A pinion is needed that turns on a fixed 1.5 mm hardened pin in a servo and drives a wheel of 50 teeth, module 0.3, 20°, profile shift −0.15, on 9.2 mm centres, with a reduction of about 4.5. Heights count from the top of the tower that holds the pin. The driven wheel lies at 3.5 to 5.9 mm, and a guide bush closes the space at 6.0 mm. The pinion is itself driven by a larger wheel on the same axis, whose hub is a flat roof from 0.1 to 1.6 mm. At stall it takes in 0.25 N·m and puts 141 N on the driven wheel's teeth; unloaded, it runs in grease at about 1,200 rpm.

With 50 teeth opposite, 11 give 4.55. A shift of +0.32 suits the 9.2 mm centres and lifts the root circle to 2.74 mm, which leaves 0.61 mm of steel round the bore. At 141 N over a 2.4 mm face, the root sees about 600 MPa, so it is 16MnCr5, hobbed and then hardened.

The hob needs free run-out, so this pinion is cut as a separate part and pressed into its wheel afterwards. Over the lowest 1.5 mm its teeth are turned down to 3.6 mm. They lock into a matching toothed hole, and the shoulder above them sets the depth. A 0.3 mm lead-in starts the fit.

A length of 5.8 mm fills the space from tower to bush with 0.1 mm free at each end, and gives a long bearing on the pin. The bore is 1.515 mm, lapped because it is too small to grind, and countersunk at the lower end to find the pin.

CAD program (build123d, mm):

```python
"""Pinion 2, upright; z = 0 is its lower end, 0.1 mm above the top of the tower."""

from collections import namedtuple
from math import acos, cos, degrees, pi, radians, sin, tan
from build123d import *

LEAD_IN = 0.3
PIN_D = 1.5
PIN_PLAY = 0.015
END_BORE = PIN_D + PIN_PLAY
Gear = namedtuple("Gear", "module teeth shift", defaults=(0,))
PINION_2 = Gear(0.3, 11, 0.32)
PRESSURE_ANGLE, BACKLASH = 20, 0.012
PINION_2_L = 5.8
DRUM_ROOF = 1.5
SMALL_STUB_D = 3.6


def level(z):
    return Plane.XY.offset(z)


def polar(r, angle):
    return r * cos(radians(angle)), r * sin(radians(angle))


def tip_d(gear):
    return gear.module * (gear.teeth + 2 + 2 * gear.shift)


def root_d(gear):
    return gear.module * (gear.teeth - 2.5 + 2 * gear.shift)


def base_d(gear):
    return gear.module * gear.teeth * cos(radians(PRESSURE_ANGLE))


def half_tooth(gear, d):
    """Half the angle of an involute tooth on the circle d."""
    pressure, roll = radians(PRESSURE_ANGLE), acos(min(base_d(gear) / d, 1))
    thickness = gear.module * (pi / 2 + 2 * gear.shift * tan(pressure)) - BACKLASH
    return degrees(thickness / (gear.module * gear.teeth) + tan(pressure) - pressure - tan(roll) + roll)


def teeth(gear):
    """The outline of a spur gear, with a tooth on +x."""
    root, tip, pitch = root_d(gear), tip_d(gear), 360 / gear.teeth
    foot = max(root, base_d(gear))
    flank = [(d / 2, half_tooth(gear, d)) for d in (foot, (2 * foot + tip) / 3, tip)]
    edges = []
    for k in range(gear.teeth):
        rising, falling = ([polar(r, k * pitch + side * a) for r, a in flank] for side in (-1, 1))
        gap = [polar(root / 2, k * pitch + flank[0][1]), polar(root / 2, (k + 1) * pitch - flank[0][1])]
        edges += [Edge.make_three_point_arc(*rising), Edge.make_line(rising[2], falling[2]), Edge.make_three_point_arc(*falling[::-1]), Edge.make_line(*gap)]
        if foot > root:
            edges += [Edge.make_line(falling[0], gap[0]), Edge.make_line(gap[1], polar(foot / 2, (k + 1) * pitch - flank[0][1]))]
    return Face(Wire(edges))


gear = PINION_2
length = PINION_2_L
bore = END_BORE
mouth = LEAD_IN
stub_d = SMALL_STUB_D
stub_l = DRUM_ROOF
stub_on_top = False

end = level(length) if stub_on_top else -level(0)
with BuildPart() as part:
    extrude(teeth(gear), length)
    with BuildSketch(Plane(end.origin, x_dir=end.x_dir, z_dir=-end.y_dir)):
        Polygon((stub_d / 2 - LEAD_IN, 0), (stub_d / 2, -LEAD_IN), (stub_d / 2, -stub_l), (tip_d(gear), -stub_l), (tip_d(gear), 0), align=None)
    revolve(axis=Axis.Z, mode=Mode.SUBTRACT)
    with Locations(end):
        CounterSinkHole(bore / 2, bore / 2 + mouth, length, 90)

result = part.part
```
